Body of an electric linear axis. Heights are from the screw's axis, lengths from the far end.
- End covers stand 889.5 mm apart. Each has four M3 screws, 13 mm either side, 11.5 below and 8.5 above.
- Guide rail 7 mm wide, 865 long, starting at 4 mm, underside at −15.5. Its M2 holes are 15 mm apart, the first 5 mm from its end.
- Carriage: within 20 mm up to +7.8, then a neck 9 mm wide. Above +11.5 it is 22 mm wide, above +12.9 wider still.
- Sealing strip 16.5 × 0.1 mm at +10.8, held by two magnet strips 1.7 × 0.8 mm.
- Machine clamps need side grooves from −16.8 to −14.2, 1.8 mm deep. Proximity switches need a groove each side.
- An M7 fitting at −12.5 may reach 3 mm in.
- Carriage load 300 N vertical, 150 N sideways.
- Width at most 36 mm. 3,000 a year.

The section is constant over 889.5 mm and full of grooves, so I extrude it in 6063-T6 and anodise it. It is 32 mm square. The floor is 4 mm thick, which gives the rail's M2 screws full thread. Every third rail hole is used, 20 screws in all.

An extruded floor isn't straight enough to guide a carriage. The rail's seat, a datum edge 0.8 mm high beside it and both end faces are therefore milled in one clamping.

The channel is 21 mm wide at the floor and 24.8 mm higher up. The slot is 10 mm wide, 0.5 mm clear of the neck each side. The strip overlaps each lip by 3.25 mm, with a magnet groove under it. The cover screws use open ports in the section, so only their threads need cutting, 10.5 mm deep. A shallow round relief in the floor at the far end, 0.8 mm deep, clears the M7 fitting, whose thread would otherwise touch.

The model, in build123d:

```python
"""Profile."""

import functools
import math
from build123d import *

PITCH = {1.6: 0.35, 2: 0.4, 2.5: 0.45, 3: 0.5, 7: 1}
PLUS_X = (1, 0, 0)
MINUS_X = (-1, 0, 0)
DOWN = (0, 0, -1)
WIDTH, PROFILE_LENGTH = 32, 889.5
BOTTOM = -19.5
TOP = BOTTOM + WIDTH
RECESS_WIDTH, STRIP_SEAT = 23, 10.8
SLOT_WIDTH, LIP = 10, 8.6  # the slot under the strip and the underside of its lips
FLOOR, ROOM_NARROW, ROOM_WIDE, ROOM_BULGE = -15.5, 10.5, 12.4, -7.2  # the channel
GROOVE_DEPTH, CLAMP_GROOVE, SENSOR_GROOVE = 1.8, (-16.8, -14.2), (-1, 1, 4.5)
PORT_Y, PORT_Z, PORT_OPENING, PORT_THREAD = 13, (-11.5, 8.5), 70, 10.5
PORTS = [(side * PORT_Y, z) for z in PORT_Z for side in (-1, 1)]
MAGNET_STRIP_Y = 7.2
MAGNET_GROOVE = (2, 1)
RAIL_DATUM = (2, 0.8)
PORT_RELIEF_X, PORT_RELIEF_D, PORT_RELIEF_DEPTH = 0.5, 6.35, 0.8  # room in the floor for a vacuum fitting's thread
RAIL_WIDTH = 7
RAIL_LENGTH = 865
RAIL_PITCH = 15
RAIL_START = 4
RAIL_END_HOLE = 5
RAIL_HOLES = range(RAIL_END_HOLE, RAIL_LENGTH, RAIL_PITCH)
RAIL_SCREWS = RAIL_HOLES[::3]


def tan(degrees):
    return math.tan(math.radians(degrees))


def outline(points, plane=Plane.XY, radius=0):
    """A polygon, rounded all round by radius, or at each point that has a radius as its third number."""
    with BuildSketch(plane) as sketch:
        with BuildLine():
            Polyline(*(point[:2] for point in points), close=True)
        make_face()
        if radius:
            fillet(sketch.vertices(), radius)
        for u, v, corner in (point for point in points if point[2:]):
            fillet(sketch.vertices().sort_by_distance((u, v, 0))[0], corner)
    return sketch.sketch


def both_sides(half):
    return [*half, *((-y, z) for y, z in reversed(half))]


def turn(points, mode=Mode.ADD, at=(0, 0, 0), along=PLUS_X):
    """Revolves a half section, given as (distance along the axis, diameter) or (distance, diameter, corner radius)."""
    axis = Plane(at, z_dir=along)
    plane = Plane(at, x_dir=along, z_dir=axis.x_dir)
    revolve(outline([(x, d / 2, *corner) for x, d, *corner in points], plane), Axis(at, along), mode=mode)


def post(at, along, d, length, draft=0, mode=Mode.ADD, tip=0):
    """A boss, pin or cored hole that narrows by its draft and is rounded at its tip."""
    end = (length, d - 2 * length * tan(draft))
    turn([(0, 0), (0, d), (*end, tip) if tip else end, (length, 0)], mode, at, along)


def drill(at, along, d, depth):
    turn([(-1, 0), (-1, d), (depth, d), (depth + d / 2 / tan(59), 0)], Mode.SUBTRACT, at, along)


def tap(at, along, d, thread, depth=None):
    if depth:
        drill(at, along, d - PITCH[d], depth)
    turn([(-1, 0), (-1, d), (thread, d), (thread, 0)], Mode.SUBTRACT, at, along)


@functools.cache
def profile_section(stock=0):
    """With stock: as extruded."""
    side, groove = WIDTH / 2, WIDTH / 2 - GROOVE_DEPTH
    step, mouth = ROOM_WIDE - ROOM_NARROW, (PORT_Y - ROOM_NARROW) * tan(PORT_OPENING / 2)
    with BuildSketch() as section:
        with BuildLine():
            Polyline(*both_sides([
                (side, BOTTOM), (side, CLAMP_GROOVE[0]), (groove, CLAMP_GROOVE[0]), (groove, CLAMP_GROOVE[1]), (side, CLAMP_GROOVE[1]),
                (side, SENSOR_GROOVE[0]), (groove, SENSOR_GROOVE[0]), (groove, SENSOR_GROOVE[1]), (side, SENSOR_GROOVE[2]),
                (side, TOP), (RECESS_WIDTH / 2, TOP), (RECESS_WIDTH / 2, STRIP_SEAT), (SLOT_WIDTH / 2, STRIP_SEAT), (SLOT_WIDTH / 2, LIP),
                (ROOM_NARROW - 1, LIP), (ROOM_NARROW, LIP - 0.3), (PORT_Y, PORT_Z[1]), (ROOM_WIDE, PORT_Z[1] - 2.2),
                (ROOM_WIDE, ROOM_BULGE), (ROOM_NARROW, ROOM_BULGE - step), (ROOM_NARROW, PORT_Z[0] + mouth), (PORT_Y, PORT_Z[0]), (ROOM_NARROW, PORT_Z[0] - mouth), (ROOM_NARROW, FLOOR)]), close=True)
        make_face()
        fillet([v for v in section.vertices() if abs(v.X) == side and v.Y in (BOTTOM, TOP)], 1)
        fillet([v for v in section.vertices() if abs(v.X) in (side, groove, SLOT_WIDTH / 2) and BOTTOM + 2 < v.Y < TOP - 1.5], 0.4)
        fillet([v for v in section.vertices() if abs(v.X) in (ROOM_NARROW, ROOM_WIDE)], 0.5)
        # Grooves for the magnet strips, and four open screw ports
        with Locations((-MAGNET_STRIP_Y, STRIP_SEAT), (MAGNET_STRIP_Y, STRIP_SEAT)):
            Rectangle(*MAGNET_GROOVE, align=(Align.CENTER, Align.MAX), mode=Mode.SUBTRACT)
        with Locations(*PORTS):
            Circle((3 - PITCH[3]) / 2, mode=Mode.SUBTRACT)
        # Datum edge for the rail
        with Locations((RAIL_WIDTH / 2 - stock, FLOOR)):
            Rectangle(RAIL_DATUM[0] + stock, RAIL_DATUM[1], align=Align.MIN)
        if stock:
            with Locations((0, FLOOR)):
                Rectangle(RAIL_WIDTH + 2 * stock, stock, align=(Align.CENTER, Align.MIN))
    return section.sketch


with BuildPart() as profile:
    extrude(Plane.YZ * profile_section(), PROFILE_LENGTH, dir=PLUS_X)
    for y, z in PORTS:
        tap((0, y, z), PLUS_X, 3, PORT_THREAD)
        tap((PROFILE_LENGTH, y, z), MINUS_X, 3, PORT_THREAD)
    post((PORT_RELIEF_X, 0, FLOOR), DOWN, PORT_RELIEF_D, PORT_RELIEF_DEPTH, mode=Mode.SUBTRACT)
    with Locations(*((RAIL_START + x, 0, BOTTOM) for x in RAIL_SCREWS)):
        Cylinder(1, FLOOR - BOTTOM, align=(Align.CENTER, Align.CENTER, Align.MIN), mode=Mode.SUBTRACT)

result = profile.part
```
